Bar staff take a shaker cup off a robot several times a shift, with wet hands and no tools. One screw clamps it.

- Datum: the middle plane of cup and box, which the screw crosses at right angles; mm.
- The cup's bracket ends 4 from this plane. It is 8 thick and has a 5.5 hole.
- Behind it is a steel bar with an M5 thread, 10 deep, right through.
- The screw's axis runs 5 in front of the box's face and 48 from the cup's axis. The cup's outside radius there is 41.
- The box's side is 40 from the middle plane. Fingers must reach the screw past both cup and box.
- Clamping by hand, about 0.5 N m.
- Dishwater and citrus; 3,000 a year.

The trouble is access: the thread lies in a narrow gap between cup and box. So the head goes outside, on a long neck. The neck is 38 mm long and puts the head 42 mm from the middle plane, 2 mm past the box's side and beyond the cup's.

In the gap there is 5 mm to the box and 7 mm to the cup, so the neck is 8 mm across and clears them by 1 and nearly 3 mm. Its end is also the shoulder that presses on the bracket. 0.5 N m gives about 500 N, or 19 MPa on the ring round the 5.5 mm hole.

The M5 end is 17 mm long: 8 through the bracket and 9 in the bar. The head, 16 mm across and 8 long, is knurled for wet fingers. It is all round, so it is turned from 303 bar, which cuts freely.

The part in build123d (millimetres):

```python
"""Thumb screw. Origin: its shoulder, 4 from the middle plane; z along its axis toward the head. The head is knurled, but drawn smooth."""

from math import dist
from build123d import *

THUMB_THREAD, THUMB_SHANK, THUMB_HEAD = (5, 17), (8, 38), (16, 8)  # diameter and length


def broken(points):
    """An outline with its chamfers: a third number on a corner is the chamfer's size."""
    out = []
    for k, p in enumerate(points):
        if len(p) == 2:
            out.append(p)
            continue
        for q in (points[k - 1], points[(k + 1) % len(points)]):
            share = p[2] / dist(p[:2], q[:2])
            out.append((p[0] + (q[0] - p[0]) * share, p[1] + (q[1] - p[1]) * share))
    return out


def section(points, plane=Plane.XZ):
    """A closed outline; on the usual plane, the half section (radius, z) of a round piece."""
    with BuildSketch(plane) as sketch:
        with BuildLine():
            Polyline(*broken(points), close=True)
        make_face()
    return sketch.sketch


def thumb_screw_profile():
    (m, length), (neck, reach), (head, height) = THUMB_THREAD, THUMB_SHANK, THUMB_HEAD
    return shank(m, length) + [(m / 2, 0), (neck / 2, 0), (neck / 2, reach), (head / 2, reach, 0.8), (head / 2, reach + height, 0.8), (0, reach + height)]


def shank(m, length):
    return [(0, -length), (m / 2, -length, 0.12 * m)]


points = thumb_screw_profile()

with BuildPart() as part:
    revolve(section(points))

result = part.part
```
